- One free-running wheel under the head of a floor toy.
- Datum: the wheel's centre, 7 mm above the floor; y along its axis.
- Two fixed cradles carry it, at y 2.4 to 3.6 on each side. Each has a round seat of 2.7 mm, open at the top.
- Once the toy is closed, a flat-ended prong, 1.1 mm thick along y, stands over the middle of each cradle, 1.45 mm above the axis. It takes the upward load.
- The slot in the toy's floor is 15.2 mm long and 4.8 mm wide.
- It is dropped in from above, by hand, either way round.
- Worst load: a child leans on the head, 70 N on this wheel.
- 200,000 a year; household dust, no oil.

The seats suit an axle of 2.5 mm, and the simplest axle is one moulded with the wheel: nothing to press and nothing to lose. PP runs dry and shrugs off dust.

The stubs decide whether that is strong enough. Each takes 35 N, centred 0.8 mm outside the shoulder: 28 N mm in a 2.5 mm round is 18 MPa. PP carries that for a short press. The prong's flat end bears on the stub along a line only 1.1 mm long and may dent it, which has to be tested.

The tread is 14 mm across and 4 mm wide. Raised shoulders at y ±2.2 touch the cradles before the rim does and leave 0.2 mm of play on each side. Between hub and rim the wheel thins to a 1.2 mm web, so it doesn't sink. The stubs reach y ±5.2, and both sides are alike, so it can't be fitted wrongly.

CAD program (CadQuery, mm):

```python
"""Front wheel. The origin is its centre; z runs along its axis, which is the brief's y."""

import cadquery as cq

NOSE_WHEEL_D, NOSE_WHEEL_W, STUB_D, STUB_Y = 14, 4, 2.5, 5.2

r, w, stub = NOSE_WHEEL_D / 2, NOSE_WHEEL_W / 2, STUB_D / 2

result = (
    cq.Workplane("XZ")
    .polyline([(0, 0), (r, 0), (r - 0.1, w - 0.6), (r - 0.6, w), (r - 1.3, w), (r - 1.5, 0.6), (stub + 0.7, 0.6), (stub + 0.6, w + 0.2),
               (stub, w + 0.2), (stub, STUB_Y - 0.3), (stub - 0.3, STUB_Y), (0, STUB_Y)])
    .close()
    .revolve(360, (0, 0), (0, 1))
    .mirror("XY", union=True)
)
```
